- Carries the main landing gear of a 10 kg drone and passes its load into two plywood frames.
- Datum: the gear's upper face is z 0; x across and y aft from the gear's centre.
- Gear: a flat metal strip 50 mm wide along y, 4 mm thick, running out to both sides. It has M4 clearance holes at x ±16, y ±14, reached from below.
- Frames: 3 mm thick, inner faces at y ±26. Each has a slot 16.2 x 6.2, centred on x 0, at z 29 in front and z 33 behind. The front frame reaches down to about z 4, the rear one only to about z 26.
- Belly opening: 84.4 mm wide.
- Load: 150 N upward at each wheel, 250 mm from the middle; also on one wheel alone.
- The gear must come off for repair.
- Build rate: 120 a year.

A wheel 250 mm out has a long lever, so the block needs a wide seat and strong threads. It is an open-topped box in sintered PA12, 84 mm wide, 52 mm long and 38 mm high. Walls of 2 mm and a floor of 2.5 mm keep it light.

With 150 N on one wheel, the strip pivots on the block's edge at x 42, with a moment of 31 N m. The strip is thin and bends, so the near pair of bolts, 26 mm from that edge, takes most of it: up to 600 N each. Two ribs, 12 mm wide and 14 mm high, run from frame to frame over the bolt holes. They have 5.6 mm bores for M4 heat-set inserts 8 mm long, so the gear can be taken off repeatedly. Bores of 5 mm would be 0.6 mm too tight for such inserts. With 600 N on each of its bolts, 12 mm from the frames, a rib then bends at 34 MPa, and sintered PA12 bears about 48.

A tenon, 16 x 6 and 3 mm long, enters each frame's slot. The tenons place the block, and adhesive on the end walls carries the load. Behind, only the wall's top 12 mm meets the frame; half of one wheel's 37.5 N m shears that bond at under 2 MPa, which epoxy on roughened nylon bears.

CAD program (CadQuery, mm):

```python
"""Gear block. A box between two frames, which stands out of the belly and carries the bow, the gear's metal strip.
Here z is counted from the ground: the brief's z 0, the bow's upper face, lies at z 104."""

import cadquery as cq

PLY, THICK_PLY = 3, 6  # birch plywood
INSERTS = {3: (4, 6), 4: (5.6, 8)}  # heat-set inserts: thread, then diameter of the bore and length
GEAR_FRAME_Y = 196
REAR_FRAME_Y = 251
TENON_W = 16
BOW_T = 4
BOW_PATH = [(140, 102), (234, 62), (234, 22)]  # middle of the strip: shoulder, knee, end
BOW_BOLTS, GEAR_BLOCK = (32, 28), (84, 34)  # the bolts stand well inside the edges over which the bow bends

GEAR_TOP = BOW_PATH[0][1] + BOW_T / 2
GEAR_TENON_ZS = (GEAR_TOP + GEAR_BLOCK[1] - 5, GEAR_TOP + GEAR_BLOCK[1] - 1)  # front, rear

(wide, high), long, (d, deep) = GEAR_BLOCK, REAR_FRAME_Y - GEAR_FRAME_Y - PLY, INSERTS[4]

piece = cq.Workplane("XY", origin=(0, 0, GEAR_TOP)).rect(wide, long).extrude(high + 4)
pocket = cq.Workplane("XY", origin=(0, 0, GEAR_TOP + 2.5)).rect(wide - 4, long - 4).extrude(high + 4)
bars = (
    cq.Workplane("XY", origin=(0, 0, GEAR_TOP))
    .rarray(BOW_BOLTS[0], 1, 2, 1)
    .rect(12, long)
    .extrude(deep + 6)
)
bores = (
    cq.Workplane("XY", origin=(0, 0, GEAR_TOP))
    .rarray(BOW_BOLTS[0], BOW_BOLTS[1], 2, 2)
    .circle(d / 2)
    .extrude(deep + 6)
)
piece = piece.cut(pocket).union(bars).cut(bores)

for s, z in zip((-1, 1), GEAR_TENON_ZS):
    tenon = cq.Workplane("XY").box(TENON_W, PLY, THICK_PLY).translate((0, s * (long + PLY) / 2, z))
    piece = piece.union(tenon)

result = piece
```
